Design the shelf that carries small electronics inside a robot's rack. The origin is the rack's middle; x runs across and y to the rear.

- It lies on two rails, 20 mm wide, along y = ±150. Each has M4 slot nuts at x = ±135.
- Corner posts begin at x = ±170, outer covers at y = ±160, and an upright panel at x = −168.
- Three units stand on it, 0.7 kg in all. Their ears take M3 screws at (6, −70) and (−146, −70); (141, −80) and (29, −80); (−74, 75) and (−156, 75).
- Cables rise through rubber bushes made for holes of 36 mm at (70, 105) and (−22, 108), and 20 mm at (152, 95).
- The units must come off from above, with no access underneath.
- Indoor use, ten a year.

Seven newtons of electronics hardly load a sheet that spans 300 mm: at 3 mm thick it sags less than 0.1 mm under them. The thickness comes from the screws instead. With no access below, the M3 threads are tapped in the sheet itself, and 3.04 mm gives six turns of 0.5 mm pitch.

The blank is 334 x 318 mm. That leaves 1 mm to the upright panel, 3 mm to the posts and 1 mm to the covers, while the sheet still lies across nearly the full width of both rails. It needs no folds, because the rails stiffen its two long edges.

One laser cut makes the outline, the bush holes, the four 4.5 mm fixing holes and the pilots for the threads. I choose 5052 aluminium, anodised black. The corners are rounded to 3 mm for the hands that fit it.

The model, in CadQuery:

```python
"""Lower shelf."""

import cadquery as cq

SHEET = 3.04
CLEARANCE = {2: 2.4, 2.5: 2.9, 3: 3.4, 4: 4.5, 5: 5.5, 6: 6.6, 8: 9}
RISER, RISER_D = (70, 105), 36  # cable way from the base to the deck
SLOT6_W = 20
RACK_X = 180
RACK_Y = 150
SHELF_SCREW_X = 135
BUNDLE_AT = (-22, 108)
LEADS_AT = (152, 95)
LEADS_D = 16
EQUIPMENT = {"Computer": ((210, 130, 90), (-45, -68), 0), "Converter": ((60, 110, 45), (122, -72), 0),
             "Head driver": ((140, 90, 50), (-70, -70), 1), "USB hub": ((100, 60, 30), (85, -80), 1), "Camera adapter": ((70, 40, 18), (-115, 75), 1),
             "Router": ((170, 110, 34), (-55, -65), 2)}
EAR = 12
SIDES = (1, -1)

EAR_SCREWS = (4, 8), (3, 6), (3, 6)  # by level


def ear_spots(name):
    (length, width, _), (x, y), _ = EQUIPMENT[name]
    return [(x + i * (length + EAR) / 2, y) for i in SIDES] if length > width else [(x, y + i * (width + EAR) / 2) for i in SIDES]


def equipment_taps(level):
    return [p for name, unit in EQUIPMENT.items() if unit[2] == level for p in ear_spots(name)]


LONG_RAIL_L = 2 * RACK_X - SLOT6_W


def shelf_blank(t):
    return (
        cq.Workplane("XY")
        .rect(LONG_RAIL_L - 6, 2 * RACK_Y + SLOT6_W - 2)
        .extrude(t)
        .edges("|Z")
        .fillet(3)
        .faces(">Z")
        .workplane(origin=(0, 0, 0))
        .rarray(2 * SHELF_SCREW_X, 2 * RACK_Y, 2, 2)
        .hole(CLEARANCE[4])
        .pushPoints([RISER, BUNDLE_AT])
        .hole(RISER_D)
        .pushPoints([LEADS_AT])
        .hole(LEADS_D + 4)
    )


# threads stand at their major diameter
result = (
    shelf_blank(SHEET)
    .faces(">Z")
    .workplane(origin=(0, 0, 0))
    .pushPoints(equipment_taps(1))
    .hole(EAR_SCREWS[1][0])
)
```
